We need the stiffener that sits inside the flexible hub of a vacuum suction cup and takes its mounting screws. Datum: the cup's axis and the plane where the screw heads bear.

- Four M4 screws on a 34 mm circle, equally spaced, with heads 7 mm across, pull upwards against that plane.
- An aluminium adapter, 45 mm across, lies 5 mm above it. At least 2 mm of that height must stay rubber, for sealing.
- The hub is 64 mm across, and rubber must cover the stiffener's edge by at least 1.5 mm.
- In the mould it is located by an 8 mm centre pin, whose hole later carries the air, and by 5 mm pins at the screw positions.

The worst pull is 427 N, entering through the rubber; take it at the outer edge. Rubber must bond to it wherever the hub covers it. Mass limit 60 g. We use 20,000 a year.

The pull arrives at the edge and leaves at the screws, so this is a plate in bending. A flat disc does the job, and at 20,000 a year a progressive die stamps it complete from DC01 strip. Tumbling removes the burr; phosphate and bonding agent prepare it for the rubber.

I make it 60 mm across, which leaves 2 mm of rubber at the hub's edge. At 2.5 mm thick, the 86 mm section through the screw holes sees 427 x 13 / (86 x 2.5² / 6) = 62 MPa, under half of the lowest yield of 140 MPa. A 1.5 mm disc could yield. The disc weighs 53 g and leaves 2.5 mm for rubber above.

The holes are 5.2 and 8.2 mm, 0.2 mm wider than the mould pins, so the disc drops on easily. A 7 mm head still bears on a ring 0.9 mm wide. The port's upper edge is chamfered to 9 mm.

The model, in OpenSCAD:

```openscad
// Insert. Steel disc that stiffens the hub and takes the screw heads.

$fn = 96;

PORT_D = 8;
BOLT_CIRCLE_D = 34;
SCREW_COUNT = 4;
SCREW_ANGLE = 45;
SCREW_HOLE_D = 5;
INSERT_D = 60;
INSERT_T = 2.5;
PORT_CHAMFER_D = 9;
PIN_PLAY = 0.2;  // its holes are this much wider than the mould's pins

eps = 0.01;

module screw_places() {
    for (i = [0 : SCREW_COUNT - 1])
        rotate(SCREW_ANGLE + i * 360 / SCREW_COUNT)
            translate([BOLT_CIRCLE_D / 2, 0, 0])
                children();
}

module through_hole(d) {
    translate([0, 0, -eps])
        cylinder(h = INSERT_T + 2 * eps, d = d);
}

module port() {
    hole_r = (PORT_D + PIN_PLAY) / 2;
    chamfer_r = PORT_CHAMFER_D / 2;
    chamfer = chamfer_r - hole_r;  // 45 degrees

    through_hole(2 * hole_r);
    translate([0, 0, INSERT_T - chamfer - eps])
        cylinder(h = chamfer + 2 * eps, r1 = hole_r - eps, r2 = chamfer_r + eps);
}

module insert() {
    difference() {
        cylinder(h = INSERT_T, d = INSERT_D, $fn = 192);
        port();
        screw_places()
            through_hole(SCREW_HOLE_D + PIN_PLAY);
    }
}

insert();
```
